- This rod crosses the end plug of a high-voltage fuse canister. It pins the plug's pulling eye, carries a roller at each end for the latch hooks, and stops the plug turning. Distances count from the rod's middle.
- Plug cap: aluminium, with a 9.98 mm cross hole out to 31 mm each side. The rod must not shift in it.
- Pulling eye: 4 mm plate at the middle, with a 10.3 mm hole.
- Forks: slots 10.4 mm high, 53.8 to 56.8 mm out on each side, open towards the pull.
- Rollers: 6 mm bore, 5 mm wide, centred 60.6 mm out and free to turn. A DIN 6799 size 4 clip, 0.7 mm thick, keeps each one on.
- Assembly: the rod enters from one side, through both forks, before the rollers go on.
- Load: 2,224 N on the eye with the plug latched, square to the rod and shared by the two rollers.
- Vaults that flood, −30 to +65 °C. 1,500 a year.

The rod is most stressed where it leaves the cap. Each roller takes 1,112 N at 60.6 − 31 = 29.6 mm from there, and the forks are open in that direction, so they give no help. At 10 mm diameter the bending stress is 1,112 × 29.6 / 98 = 336 MPa. Annealed 304 yields near 205 MPa, so I use 17-4PH stainless, aged to about 800 MPa, which also stands the wet.

The rod is turned from bar. Its 10 mm body is 0.02 mm over the cap's hole, so it is pressed in and stays put, and it has 0.4 mm of play in the fork slots. It has no head, because it must pass through both forks from one side.

Each end steps down to a 5.9 mm journal, which gives the roller 0.1 mm in its bore and 0.2 mm endways. The shoulder, 58 mm out, keeps the roller off the fork. A groove 4 mm across takes the clip, with 2 mm of journal left outside it. The overall length is 132 mm.

The model, in OpenSCAD:

```openscad
// Guide rod.

$fn = 96;

rod_r = 5;
rod_half = 66;
roller_y = 58;
roller_width = 5;
roller_bore = 6;
roller_play = 0.1;
clip_groove = 4;  // DIN 6799
clip_t = 0.7;
clip_y = roller_y + roller_width + 2 * roller_play;

journal_r = (roller_bore - roller_play) / 2;

// [radius, position along the rod]
rod_end = [
    [rod_r, roller_y],
    [journal_r, roller_y],
    [journal_r, clip_y],
    [clip_groove / 2, clip_y],
    [clip_groove / 2, clip_y + clip_t + 0.05],
    [journal_r, clip_y + clip_t + 0.05],
    [journal_r, rod_half - 0.4],
    [journal_r - 0.4, rod_half],
    [0, rod_half]
];
profile = concat(
    [for (i = [len(rod_end) - 1 : -1 : 0]) [rod_end[i][0], -rod_end[i][1]]],
    rod_end
);

rotate([0, 90, 0])
    rotate_extrude()
        polygon(profile);
```
